Front skin of an unmanned aircraft's pod, over a plywood floor with batteries. Distances run forward from its rear joint, heights from the wing's underside, in mm.
- At the joint the pod is 234 wide, with its keel at −222. The next shell offers a tongue 10 long, set 2.15 inside the outer surface.
- The nose closes 375 ahead. A lift-off hatch forms the top; its seam falls from −28 (18 ahead) to −137 (340 ahead), with four M3 screws, two a side, 55 and 225 ahead.
- A 6 mm air-speed probe enters lengthwise, 27 to port at height −166.
- Two toggle switches with M6 necks 9 long sit on the port flank, 40 ahead, at −130 and −148.
- The nose leg's 16 mm collar turns in the keel, 185 ahead. A bonded foot of 50 × 60 round it brings up to 900 N fore and aft.
- Outdoor use, 30 a year.

This is a doubly curved skin with a ledge, bosses and a probe holder, needed 30 times a year. A mould would cost more than it saves, so I print it in PA12 powder and paint it.

The wall is 2 mm. Round the hatch a ledge 9 mm wide and 2 mm thick lies 2.15 mm below the surface, so the hatch sits flush on it. Bosses under the ledge take M3 heat-set inserts, since the hatch comes off at every battery change.

The probe gets a boss of 11 mm, long enough to hold it straight. A flat pad on the flank gives the switches a panel 3.5 mm thick, which leaves thread for their nuts. The keel has an 18 mm hole, 1 mm clear of the leg's collar all round.

The leg's 900 N enters through the bonded foot. Over some 2,570 mm² that is 0.35 MPa, little for the glue, and it needs no local thickening.

The model, in CadQuery:

```python
"""Nose shell.

x runs to port, y aft from the wing root's leading edge, z up from the wing's underside. The rear joint lies at y = -325, so what is ahead of it has a lower y.
"""

import math
import cadquery as cq

SIDES = (1, -1)  # port, starboard
GAP = 0.15  # bond line
PLAY = 0.3  # round covers and loose plug-in joints
POD_ROWS = (  # y, half width, keel, crown, waist, fullness above and below the waist
    (-700, 0, -144, -144, -144, 2.0, 2.0),
    (-665, 52, -177, -101, -142, 2.1, 2.1),
    (-620, 74, -193, -70, -138, 2.3, 2.3),
    (-560, 91, -205, -41, -131, 2.5, 2.5),
    (-450, 108, -216, -7, -119, 2.9, 2.7),
    (-325, 117, -222, 13, -109, 3.2, 2.8),
    (-200, 120, -224, 18, -105, 3.3, 2.8),
    (-40, 120, -224, 18, -105, 3.3, 2.8),
    (70, 118, -208, 18, -101, 3.4, 2.9),
    (180, 113, -180, 18, -96, 3.7, 3.3),
    (300, 102, -174, 9, -91, 3.6, 3.3),
    (400, 84, -165, -17, -89, 3.0, 3.0),
    (478, 40, -129, -49, -89, 2.0, 2.0),
)
POD_WALL = 2
NOSE_Y, POD_END = POD_ROWS[0][0], POD_ROWS[-1][0]
NOSE_JOINT = -325
HATCH_EDGE = ((-665, -137), (-622, -133), (-560, -100), (-450, -56), (-343, -28))  # the nose hatch's side seam
LEDGE = 9
HATCH_SCREWS = ((-550, 24), (-380, 37.5))  # y, angle above the waist
PITOT_X = 27
PITOT_Z = -166
PITOT_D = 6
SWITCH_X, SWITCH_Y, SWITCH_ZS, SWITCH_PANEL = 115.5, -365, (-130, -148), 3.5
STEER_Y = -510
LEAF_Z = -221
STEM_COLLAR_D = 16


def sin(degrees):
    return math.sin(math.radians(degrees))


def cos(degrees):
    return math.cos(math.radians(degrees))


X, Y, Z = cq.Vector(1, 0, 0), cq.Vector(0, 1, 0), cq.Vector(0, 0, 1)
FAR = 1000


def peg(d, start, way, length):
    """The cylinder that runs from a point along a direction."""
    return cq.Solid.makeCylinder(d / 2, length, start, way)


def pod_station(y):
    """Half width, keel, crown, waist and fullnesses at y, on curves that pass through the rows without overshoot; the nose comes out round."""
    knots = [math.sqrt(row[0] - NOSE_Y) for row in POD_ROWS]
    rates = [[(v - u) / (t1 - t0) for u, v in zip(a[1:], b[1:])] for a, b, t0, t1 in zip(POD_ROWS, POD_ROWS[1:], knots, knots[1:])]
    slopes = [rates[0], *([2 * p * q / (p + q) if p * q > 0 else 0 for p, q in zip(a, b)] for a, b in zip(rates, rates[1:])), [1.5 * r for r in rates[-1]]]
    along = math.sqrt(y - NOSE_Y)
    k = min(sum(knot <= along for knot in knots) - 1, len(knots) - 2)
    h = knots[k + 1] - knots[k]
    t = (along - knots[k]) / h
    return [(1 + 2 * t) * (1 - t) ** 2 * a + t * (1 - t) ** 2 * h * p + t * t * (3 - 2 * t) * b + t * t * (t - 1) * h * q
            for a, b, p, q in zip(POD_ROWS[k][1:], POD_ROWS[k + 1][1:], slopes[k], slopes[k + 1])]


def pod_point(y, angle, station=None):
    """The point of the port half's outline at that angle above the waist."""
    half, keel, crown, waist, above, below = station or pod_station(y)
    n, height = (above, crown - waist) if angle > 0 else (below, waist - keel)
    reach = (abs(cos(angle)) ** n + abs(sin(angle)) ** n) ** (-1 / n)
    return cq.Vector(half * reach * cos(angle), y, waist + height * reach * sin(angle))


def pod_seat(y, angle, side, depth=0.0):
    """A point on the shell, sunk by depth, and the direction outward."""
    point = pod_point(y, angle)
    out = (pod_point(y + 0.5, angle) - pod_point(y - 0.5, angle)).cross(pod_point(y, angle + 0.5) - pod_point(y, angle - 0.5)).normalized()
    point -= out * depth
    return cq.Vector(side * point.x, point.y, point.z), cq.Vector(side * out.x, out.y, out.z)


def pod_section(y, inset):
    station, ahead = pod_station(y), pod_station(y + 0.01)
    slopes = [(b - a) / 0.01 * out for a, b, out in zip(station, ahead, (1, -1, 1))]
    shift = inset * slopes[0] / math.hypot(1, slopes[0])
    for k, out in enumerate((1, -1, 1)):
        station[k] += out * (slopes[k] * shift - inset * math.hypot(1, slopes[k]))
    points = [pod_point(y + shift, 90 - 180 * k / 16, station) for k in range(17)]
    step = X * (station[0] * math.pi / 16)
    return cq.Wire.assembleEdges([
        cq.Edge.makeSpline([cq.Vector(s * p.x, p.y, p.z) for p in points], tangents=[step * s, step * -s], parameters=list(range(17)), scale=False)
        for s in SIDES
    ])


def pod_body(inset=0.0):
    """The pod's solid form, inset from its outside."""
    first, last, count = 0.4, math.sqrt(POD_END + 6 - NOSE_Y), 34
    runs = [first + (last - first) * (k / count + 0.11 * sin(180 * k / count) * k / count) for k in range(count + 1)]
    return cq.Workplane(obj=cq.Solid.makeLoft([pod_section(NOSE_Y + run ** 2, inset) for run in runs]))


ROOM, LIP, LIP_ROOM = POD_WALL, POD_WALL + GAP, 2 * POD_WALL + GAP  # insets of the shell's inside, and of a lap's two faces


def nose_hatch_zone(grow):
    """All that lies over the nose hatch's seam, moved outward by grow."""
    (front, _), (back, _) = HATCH_EDGE[0], HATCH_EDGE[-1]
    edge = [(front - grow, HATCH_EDGE[0][1] - grow), *((y + 0.35 * grow, z - grow) for y, z in HATCH_EDGE[1:-1]), (back + grow, HATCH_EDGE[-1][1] - 0.8 * grow)]
    return (
        cq.Workplane("YZ", origin=(-FAR / 4, 0, 0))
        .spline(edge)
        .lineTo(back + grow, 60)
        .lineTo(front - grow, 60)
        .close()
        .extrude(FAR / 2)
    )


def shell_seats(spots, depth=0.0):
    return [pod_seat(y, angle, side, depth) for y, angle in spots for side in SIDES]


def insert_bosses(spots):
    return [peg(9, point, -out, 6.5) for point, out in shell_seats(spots, LIP + 0.6)]


def insert_holes(spots):
    return [peg(4, point, -out, 12) for point, out in shell_seats(spots)]


length = cq.Workplane("XZ", origin=(0, NOSE_JOINT, 0)).rect(FAR, FAR).extrude(FAR)
shell = (
    pod_body()
    .intersect(length)
    .cut(pod_body(ROOM).cut(nose_hatch_zone(LEDGE / 2)))
    .cut(pod_body(LIP_ROOM))
    .cut(nose_hatch_zone(PLAY).cut(pod_body(LIP)))
    .cut(nose_hatch_zone(-LEDGE))
)
for boss in insert_bosses(HATCH_SCREWS):
    shell = shell.union(boss)
for hole in insert_holes(HATCH_SCREWS):
    shell = shell.cut(hole)

shell = shell.union(peg(PITOT_D + 5, (PITOT_X, NOSE_Y + 12, PITOT_Z), Y, 34))
shell = shell.cut(peg(PITOT_D + GAP, (PITOT_X, NOSE_Y, PITOT_Z), Y, 60))

switch_panel = (
    cq.Workplane("YZ", origin=(SWITCH_X, SWITCH_Y, sum(SWITCH_ZS) / 2))
    .rect(22, 36)
    .extrude(-SWITCH_PANEL - 3)
    .edges("|X")
    .fillet(5)
)
shell = shell.union(switch_panel)
for z in SWITCH_ZS:
    pocket = cq.Workplane("YZ", origin=(SWITCH_X - SWITCH_PANEL, SWITCH_Y, z)).rect(14, 12.8).extrude(SWITCH_PANEL - 12)
    shell = shell.cut(pocket).cut(peg(6.3, (SWITCH_X + 1, SWITCH_Y, z), -X, 10))

shell = shell.cut(peg(STEM_COLLAR_D + 2, (0, STEER_Y, LEAF_Z), Z, 30))

result = shell
```
